- Joins a robot forearm's tube to the turning face of its roll joint.
- Datum: that face is z = 0, roll axis x = y = 0; mm.
- Face: 23 across, with a pilot 8 across and 2 high. Four M3 screws on a 14 circle at 45° go down through it into the drive; a 3 thick aluminium plate, 23.4 x 16.4, spreads the force under their heads.
- Tube: 30 (x) by 20 (y), 3 and 1.5 thick, starting at z 10. M3 threads in both narrow sides at z 17, 30.5 and 44.
- A cable bush on the tube, with a 14 head, is centred at z 59.
- Loads: 6.5 N m of bending in any direction, 4.4 N m of twist.
- 200 needed a year.

With 6.5 N m on a face only 23 mm wide, the far screws each pull about 170 N. Nylon would creep under bare screw heads, so the floor is 6.5 mm thick and has a 24 x 17 mm recess for the spreading plate. The plate ends 0.5 mm below the tube.

The piece is a printed PA12 block of 36 x 26 mm. Its pocket of 30.2 x 20.3 mm holds the tube over 41 mm, so bending is carried by the walls, and the six side screws mainly keep the tube in. The walls are 2.9 mm thick. The screw heads sink 0.4 mm, which leaves 2.5 mm of nylon under them.

An 8.2 mm hole, 2.3 mm deep, goes over the pilot and centres the forearm. The block ends at z 51, 1 mm short of the bush's head.

CAD program (CadQuery, mm):

```python
"""Follower socket."""

import cadquery as cq

SIDES = (1, -1)
CLEAR = {2: 2.4, 3: 3.4, 4: 4.5, 6: 6.6}
HEAD_ROOM = {2: 4.2, 3: 6.2, 4: 7.6}
GAP = 0.3  # round printed pieces
SNUG = 0.1  # where screws draw a printed wall tight
HORN_CIRCLE, HORN_COUNT = 14, 4
TUBE_W, TUBE_D, TUBE_R = 30, 20, 2
TUBE_WALL, TUBE_SIDE = 1.5, 3
ROLL_PILOT = (8, 2)
SOCKET_W, SOCKET_D, SOCKET_FLOOR, SOCKET_STOP = 36, 26, 6.5, 10
SOCKET_H = 51
SCREW_EDGE = 7


def block(x, y, z, r):
    """A block centred on Z, between two heights, with rounded upright edges."""
    return (
        cq.Workplane("XY", origin=(0, 0, z[0]))
        .box(x, y, z[1] - z[0], centered=(True, True, False))
        .edges("|Z")
        .fillet(r)
    )


socket_screws = (SOCKET_STOP + SCREW_EDGE, (SOCKET_STOP + SOCKET_H) / 2, SOCKET_H - SCREW_EDGE)
screw_points = [(0, z) for z in socket_screws]

socket = block(SOCKET_W, SOCKET_D, (0, SOCKET_H), 3).faces("<Z or >Z").edges().fillet(1)
socket = socket.cut(block(TUBE_W + 2 * SNUG, TUBE_D + GAP, (SOCKET_STOP, SOCKET_H), TUBE_R))
socket = socket.cut(block(TUBE_W - 2 * TUBE_SIDE, TUBE_D - 2 * TUBE_WALL, (SOCKET_FLOOR, SOCKET_STOP), 1))

pilot_d, pilot_depth = ROLL_PILOT[0] + 0.2, ROLL_PILOT[1] + GAP
countersink = ROLL_PILOT[0] + 1
pilot = (
    cq.Workplane("XZ")
    .polyline([
        (0, 0),
        (countersink / 2, 0),
        (pilot_d / 2, (countersink - pilot_d) / 2),
        (pilot_d / 2, pilot_depth),
        (0, pilot_depth),
    ])
    .close()
    .revolve(360, (0, 0, 0), (0, 1, 0))
)
socket = socket.cut(pilot)

horn_holes = (
    cq.Workplane("XY")
    .polarArray(HORN_CIRCLE / 2, 180 / HORN_COUNT, 360, HORN_COUNT)
    .circle(CLEAR[3] / 2)
    .extrude(SOCKET_FLOOR)
)
socket = socket.cut(horn_holes)

tube_screws = cq.Workplane("YZ").pushPoints(screw_points).circle(CLEAR[3] / 2).extrude(SOCKET_W / 2, both=True)
socket = socket.cut(tube_screws)

head_depth = SOCKET_W / 2 - TUBE_W / 2 - SNUG - 2.5
for side in SIDES:
    heads = (
        cq.Workplane("YZ", origin=(side * SOCKET_W / 2, 0, 0))
        .pushPoints(screw_points)
        .circle(HEAD_ROOM[3] / 2)
        .extrude(-side * head_depth)
    )
    socket = socket.cut(heads)

result = socket
```
